Inside the tower of a camera head, this upright plate carries the rear bearing of the tilt shaft, the gearmotor, a circuit board and the upper screws of the covers. Measured from the shaft axis and the pillars' end plane, three pillars with 6 mm spigots, tapped M4 for the screws that hold the plate, stand at radius 35.5, one straight up and the others 120 degrees round; a bearing cup has a 38.5 mm pilot and M3 screws at radius 23.4 on those angles; the motor, on the rear, has a 10 mm boss 34 below and M3 screws 52 below, 29 to each side; board standoffs (M3) are 30 and 72.5 below, 27 to each side; two cable clips are 30 and 66 below, 34.5 to one side; and the covers' M3 screws enter sideways 23 above, 9.5 behind the plane, on seats 38.5 out. The bearing pushes with 364 N at proof load, the covers leave 42 mm above and beside the axis, and 3,000 are needed a year.

Nearly all of these interfaces lie in one plane, and only the cover screws enter from the side. A laser-cut steel sheet with two folded ears serves them all and saves separate brackets.

The ears are 12 mm wide and folded to the rear, with their outer faces 38.5 mm from the axis. The blank is cut back beside each fold, so the bend does not tear into the plate.

At 3 mm the sheet gives M3 screws six turns, so cup, motor, standoffs, clips and covers all screw straight in. The cup's bore and the motor's 10 mm pilot are finished together after folding, which holds their 34 mm centres and the gear mesh. One pillar hole is reamed round, one is a 0.4 mm longer slot, and the top one is loose, so the plate is placed once and never forced.

Below the shaft the plate widens to 77 mm to reach the board's standoffs and the clips. A 27 × 44 mm window opens under the motor.

The model, in CadQuery:

```python
"""Tilt plate. X points up from the shaft's axis and Z to the rear; the pillars' end plane lies at z = 15."""

import math
import cadquery as cq

TILT_Z = 204
TOP_SCREW = (-33, 227)
TOP_SEAT = 38.5
WALL_X = -8.5
BOSS = 38.5
PILLAR_R = 35.5
SPIGOT_D = 6
SPIGOT_FLOAT = 0.4
PLATE_Z, PLATE_T, PLATE_BEND = 15, 3.04, 2.4
CUP_SCREW_R = 23.4
TRIPOD = (0, 120, 240)
MODULE = 0.5
WHEEL_TEETH = 120
PINION_TEETH = 16
MOTOR_BOSS = 10
MOTOR_OFFSET = 18
MOTOR_EARS = 29
BOARD_AT = -51.25
BOARD_SIZE = (50, 62)
BOARD_HOLES = (42.5, 54)
CLIP_SCREWS = ((-66, 34.5), (-30, 34.5))  # on the tilt plate: pan harness, tilt harness
CENTRES = MODULE * (WHEEL_TEETH + PINION_TEETH) / 2


def polar(r, angle):
    return (r * math.cos(math.radians(angle)), r * math.sin(math.radians(angle)))


PILLARS, CUP_SCREWS = ([polar(r, a) for a in TRIPOD] for r in (PILLAR_R, CUP_SCREW_R))
PLATE_TOP = PLATE_Z + PLATE_T

MOTOR_SCREWS = [(-CENTRES - MOTOR_OFFSET, s * MOTOR_EARS) for s in (1, -1)]
STANDOFFS = [(BOARD_AT + x * BOARD_HOLES[0] / 2, y * BOARD_HOLES[1] / 2) for x in (1, -1) for y in (1, -1)]
EAR_X, EAR_W = TOP_SCREW[1] - TILT_Z, 12
FREE_PILLAR, ROUND_PILLAR, SLOT_PILLAR = PILLARS  # a plate is placed by a reamed hole and a slot; the third spigot has room all round


def tilt_plate_blank():
    """The flat plate with its window."""
    foot, crown = BOARD_AT - BOARD_SIZE[0] / 2 - 1, PILLAR_R + 6
    low, high = EAR_X - EAR_W / 2, EAR_X + EAR_W / 2
    side = [(crown, 8), (high + 4, root - 8), (high, root - 3), (high, root), (low, root), (low, root - 3), (-6, root - 3), (-14, TOP_SEAT), (foot + 6, TOP_SEAT), (foot, 32)]
    blank = (
        cq.Workplane("XY", origin=(0, 0, PLATE_Z))
        .polyline(side + [(x, -y) for x, y in reversed(side)])
        .close()
        .extrude(PLATE_T)
        .edges("|Z")
        .filter(lambda e: abs(abs(e.Center().y) - root) > 0.01)
        .fillet(1.5)
    )
    window = (
        cq.Workplane("XY", origin=(BOARD_AT - 6, 0, PLATE_Z))
        .rect(27, 44)
        .extrude(PLATE_T)
        .edges("|Z")
        .fillet(6)
    )
    return blank.cut(window)


def bent_ear():
    """The flange on the +Y side, bent square to the plate."""
    bend_z = PLATE_TOP + PLATE_BEND
    tip = screw_z + 6
    outer = polar(PLATE_BEND + PLATE_T, -45)
    inner = polar(PLATE_BEND, -45)
    return (
        cq.Workplane("YZ", origin=(EAR_X - EAR_W / 2, 0, 0))
        .moveTo(root, PLATE_Z)
        .threePointArc((root + outer[0], bend_z + outer[1]), (TOP_SEAT, bend_z))
        .lineTo(TOP_SEAT, tip)
        .lineTo(TOP_SEAT - PLATE_T, tip)
        .lineTo(TOP_SEAT - PLATE_T, bend_z)
        .threePointArc((root + inner[0], bend_z + inner[1]), (root, PLATE_TOP))
        .close()
        .extrude(EAR_W)
        .edges("|Y and >Z")
        .fillet(2)
    )


root = TOP_SEAT - PLATE_T - PLATE_BEND
screw_z = WALL_X - TOP_SCREW[0]

ear = bent_ear()
plate = tilt_plate_blank().union(ear).union(ear.mirror("XZ"))

# The motor's boss sits in a reamed pilot, which sets the gears' centres. Its pinion passes through that hole.
plate = (
    plate.copyWorkplane(cq.Workplane("XY", origin=(0, 0, PLATE_TOP)))
    .pushPoints([(0, 0)])
    .hole(BOSS)
    .pushPoints([(-CENTRES, 0)])
    .hole(MOTOR_BOSS)
    .pushPoints([ROUND_PILLAR])
    .hole(SPIGOT_D)
    .pushPoints([FREE_PILLAR])
    .hole(SPIGOT_D + SPIGOT_FLOAT)
    .pushPoints([SLOT_PILLAR])
    .slot2D(SPIGOT_D + SPIGOT_FLOAT, SPIGOT_D, 90)
    .cutThruAll()
    .pushPoints([*CUP_SCREWS, *MOTOR_SCREWS, *STANDOFFS, *CLIP_SCREWS])
    .hole(3)
)

# one screw hole through both ears
plate = (
    plate.copyWorkplane(cq.Workplane("XZ", origin=(0, -TOP_SEAT, 0)))
    .pushPoints([(EAR_X, screw_z)])
    .hole(3)
)

result = plate
```
